Under an actuator's square tube, this part turns a 2 mm shift of a plastic strip, either way, into the press of one of two limit switches, the front one 0.5 mm early; it must survive 4 mm, and 50,000 are needed a year. From the middle of its travel, the 1 mm strip has 2.92 mm holes 19 mm ahead and behind, 1.35 mm above the tube's underside, over slots 3.4 mm wide; between them, a 3 mm centring spring lies in a 15 mm window, its axis 0.2 mm below the underside, and a tooth passing 2.8 mm above the underside must push the part rearward at the rear hole. The 3 mm plungers come from one side, 2.6 and 18.6 mm ahead and 5 mm below the underside; their tips reach 0.8 mm past the tube's centre plane, trip after 1 mm and bottom after 3.5 mm, and a motor lies 8.6 mm below the tube, whose underside is flat to 10 mm from that plane on the side away from the switches.

One cam between the plungers can work both. It has a 35 degree ramp at each end and lifts 3.2 mm, which presses a plunger by 2.6 mm at most, short of its 3.5 mm. The front ramp stands 0.5 mm further out, so that switch trips early.

Two 3 mm pegs press into the strip. The rear one rises 4 mm above the underside, so the passing tooth catches it and no separate lug is needed.

A plunger pushes 5 mm below the tube and would roll the slider over. A wing, 9 mm out on the side away from the switches, bears on the tube's underside and prevents that.

No screw holds it. Cam and foot reach 8.1 mm below the tube, so the motor lets it drop by 0.5 mm at most, and the pegs stay in the strip. A pocket in the deck takes the spring's lower half.

Acetal slides dry on aluminium, and moulds all this in one piece.

The model, in CadQuery:

```python
"""Switch slider. Hangs under the tube by two pegs. The long one is the rear lug; the cam works both plungers, and the motor under cam and foot shuts it in.
The origin is the rear peg's axis at the deck's top, 0.1 mm below the tube's underside and 19 mm behind the middle. -X points ahead, +Y to the switches, +Z up."""

import math
import cadquery as cq

DRAFT = 1
FINE_DRAFT = 0.6
TUBE = 29
TUBE_WALL = 1.3
EDGE = 0.4
NUT_Z = 53
FIN_L = 10
NUT_FLANGE_T = 3
ROD_Z = NUT_Z + FIN_L
STRIP_T = 1
STRIP_SHIFT = 2
FLOOR_Y = TUBE_WALL - TUBE / 2
STRIP_Y = FLOOR_Y + 0.05
LUG_Y = -10.5
PEG_D = 3
PEG_PITCH = 38
PEG_Z = ROD_Z - NUT_FLANGE_T - PEG_D / 2 - 0.1
CENTRING_D = 3
WINDOW_L = 15
SLIDER_Y, DECK_W, DECK_T, DECK_END = -TUBE / 2 - 0.1, 5.2, 2.7, 2.5
CAM_H, CAM_BACK_X, CAM_LOW_X, CAM_LIFT, CAM_ANGLE = 5.3, 2.4, 1.4, 3.2, 35
CAM_ADVANCE = 0.5  # the outer ramp comes early, for the slider's play and the strip's growth when warm
WING_X, WING_T = 9, 2  # bears on the tube's underside, so that a plunger can't roll the slider aside
PLUNGER_OFF = -2.5
PLUNGER_D = 3
PLUNGER_R = 1.4
PLUNGER_FREE = 14.4
PLUNGER_TRIP = 1
INNER_SWITCH_Z = 79.5
OUTER_SWITCH_Z = 100.5
BOARD_X = -13.6


def tan(angle):
    return math.tan(math.radians(angle))


CENTRING_Y = FLOOR_Y - CENTRING_D / 2


def drafted(outline, z0, z1, draft=DRAFT):
    """A body from the outline at z0 that narrows by the draft on its way to z1."""
    return cq.Workplane("XY", origin=(0, 0, z0)).placeSketch(outline).extrude(z1 - z0, taper=draft)


def oblong(x0, x1, y0, y1, radius):
    """An outline for drafted(): a rectangle between these edges."""
    return (
        cq.Sketch()
        .push([((x0 + x1) / 2, (y0 + y1) / 2)])
        .rect(abs(x1 - x0), abs(y1 - y0))
        .reset()
        .vertices()
        .fillet(radius)
        .reset()
    )


lead = PLUNGER_D / 2 - PLUNGER_R + PLUNGER_R * tan(CAM_ANGLE / 2) - (CAM_LOW_X - BOARD_X - PLUNGER_FREE + PLUNGER_TRIP) / tan(CAM_ANGLE)
near = INNER_SWITCH_Z - PLUNGER_OFF + lead - PEG_Z
far = OUTER_SWITCH_Z + PLUNGER_OFF - lead - 2 * STRIP_SHIFT + CAM_ADVANCE - PEG_Z
ramp, low, back = CAM_LIFT / tan(CAM_ANGLE), -CAM_LOW_X, -CAM_BACK_X

deck = drafted(oblong(-PEG_PITCH - DECK_END, DECK_END, -DECK_W / 2, DECK_W / 2, 1), 0, -DECK_T)
wing = drafted(oblong(-far, -near, -WING_X, 0, 1), 0, -WING_T)
cam = (
    cq.Workplane("XY", origin=(0, 0, -DECK_T))
    .polyline([(-near, back), (-near, low), (-near - ramp, low + CAM_LIFT), (ramp - far, low + CAM_LIFT), (-far, low), (-far, back)])
    .close()
    .extrude(-CAM_H, taper=FINE_DRAFT)
)
foot = drafted(oblong(-4, 0, -1, 1, EDGE), -DECK_T, -DECK_T - CAM_H)
slider = deck.union(wing).union(cam).union(foot)

for x, top in ((0, LUG_Y), (-PEG_PITCH, STRIP_Y + STRIP_T + 0.1)):
    peg = (
        cq.Workplane("XY", origin=(x, 0, 0))
        .circle(PEG_D / 2)
        .extrude(top - SLIDER_Y)
        .faces(">Z")
        .edges()
        .chamfer(0.2)
    )
    slider = slider.union(peg)

window = (
    cq.Workplane("XY", origin=(-PEG_PITCH / 2, 0, 0))
    .rect(WINDOW_L, CENTRING_D + 0.3)
    .extrude(-(SLIDER_Y - CENTRING_Y + CENTRING_D / 2 + 0.1))
)
slider = slider.cut(window)

result = slider
```
